Drinks spill in the robot's goods compartment, a moulded ABS box that is open to the front. Design a threshold for its mouth that keeps half a litre in while the robot stands level; any more must run out over the front, not into the machine.

Datum: the box's floor at the mouth, mid-width. The mouth is 266 mm wide there, with 11 mm corner radii. Floor and sides close in by 1 degree toward the back, 305 mm away. Ahead of the mouth, after a 3.5 mm gap, comes a 3 mm front wall whose edge is 10 mm up. The shut door stands 9.5 mm ahead of the mouth. From 96 mm to the left outward, seen from the front, that wall is notched for the hinge, down to 21 mm below the datum, and no liquid may go there. A foam gasket, 4.5 mm wide, fills the space between that wall and the shut door. The top of its lower run is 4 mm below the datum; from 92 mm to the left outward it steps down and passes 4 mm under the notch.

Goods are dragged across, so stay under 16 mm in the middle. The compartment is wiped out daily and should have no crevices inside. 3,000 a year.

Half a litre on this sloping floor stands about 9.5 mm deep at the mouth. The threshold is 13 mm high in the middle, which holds about 0.8 litre.

To steer the overflow, the low part is only 160 mm wide, and a cheek rises 10 mm higher at each end. Liquid therefore crosses the threshold within 80 mm of the middle. A 2.5 mm thick apron carries it 8 mm forward, over the gap and the front wall. It passes 0.5 mm above the wall's edge and ends 1.5 mm short of the shut door.

The cheeks' 2.5 mm inner walls run forward along the apron as lips, 5 mm high, which makes it 165 mm wide. From open ends, some liquid would run off into the gap, which leads to the hinge's notch.

With the door shut, the liquid drops toward the gasket, 14 mm below the wall's edge. A whole lower run would catch it and lead it to the left, into the notch. The gasket's designer is therefore asked to leave that run out for 85 mm to each side of the middle, so that the liquid falls past it and leaves under the door. Until the gasket is changed, overflow still reaches the notch when the door is shut. The opening also lets some dust in, through the 3 mm between wall and door. A low part 184 mm wide would pour out up to 7 mm beyond the opening, onto the gasket beside its step.

The piece is moulded in ABS like the box, so it can be solvent-bonded. Its outside follows floor, corners and 1 degree taper with 0.1 mm for the bond, and its outer edges stay square, so no crevice opens at the joint. It reaches 12 mm into the box. It is hollow from the front with 2.5 mm walls, which cool evenly and leave a closed face toward the goods.

CAD program (CadQuery, mm):

```python
"""Liner sill. Solvent-bonded into the mouth of the liner (the box), it makes a tub of 0.8 litres. The apron leads more over the jamb (the front wall), between two lips. The brief's datum is at (0, -143.5, 474.5); -y is the front, z is up."""

import math

import cadquery as cq

WALL = 3
JAMB_Y = -150
MOUTH_W = 280
MOUTH_BOTTOM = 474.5
SILL_H = 10
LINER_DRAFT = 1
LEDGE_W = 7
SEAL_GAP = 3.5
LINER_SILL_L, LINER_SILL_T, CHEEK_H, BOND = 12, 2.5, 10, 0.1
APRON_W, APRON_L, APRON_LIP_H = 160, 8, 5  # the width is clear between cheeks and lips; the door gasket is to be open 5 mm further on each side


def prism(section, y0, y1, inset=0):
    """A section in x and z, drawn from y0 to y1; it narrows on the way by LINER_DRAFT."""
    narrowing = abs(y1 - y0) * math.tan(math.radians(LINER_DRAFT))
    start = section(cq.Workplane("XZ", origin=(0, y0, 0)), inset).val()
    end = section(cq.Workplane("XZ", origin=(0, y1, 0)), inset + narrowing).val()
    return cq.Workplane(obj=cq.Solid.makeLoft([start, end]))


LINER_Y = JAMB_Y + WALL + SEAL_GAP
LINER_R = 11  # of its inside corners
APRON_Z = MOUTH_BOTTOM + SILL_H + 0.5 + LINER_SILL_T


def sill_section(plane, inset):
    """A weir between two cheeks, inset on all sides."""
    inside = BOND + inset
    x, z, r = MOUTH_W / 2 - LEDGE_W - inside, MOUTH_BOTTOM + inside, LINER_R - inside
    weir_x, weir_z = APRON_W / 2 + inset, APRON_Z - inset
    top = APRON_Z + CHEEK_H - inset
    return (
        plane.moveTo(-x + r, z)
        .lineTo(x - r, z)
        .tangentArcPoint((r, r))
        .lineTo(x, top)
        .lineTo(weir_x, top)
        .lineTo(weir_x, weir_z)
        .lineTo(-weir_x, weir_z)
        .lineTo(-weir_x, top)
        .lineTo(-x, top)
        .lineTo(-x, z + r)
        .tangentArcPoint((r, -r))
        .close()
    )


def sill_form(inset):
    """Follows the liner's floor and sides: a weir between two cheeks."""
    form = prism(sill_section, LINER_Y, LINER_Y + LINER_SILL_L - inset, inset)
    if inset:  # the outside stays square, and so leaves no crevice at the bond
        form = form.faces(">Y").edges().fillet(LINER_SILL_T / 2)
    return form


def apron_section(plane, inset):
    """The apron between two lips, which carry the cheeks' inner walls forward."""
    x, z = APRON_W / 2 + LINER_SILL_T - inset, APRON_Z - LINER_SILL_T + inset
    inner_x, inner_z = APRON_W / 2 + inset, APRON_Z - inset
    top = APRON_Z + APRON_LIP_H - inset
    return (
        plane.moveTo(-x, z)
        .lineTo(x, z)
        .lineTo(x, top)
        .lineTo(inner_x, top)
        .lineTo(inner_x, inner_z)
        .lineTo(-inner_x, inner_z)
        .lineTo(-inner_x, top)
        .lineTo(-x, top)
        .close()
    )


result = (
    sill_form(0)
    .cut(sill_form(LINER_SILL_T))
    .union(prism(apron_section, LINER_Y, LINER_Y - APRON_L))
)
```
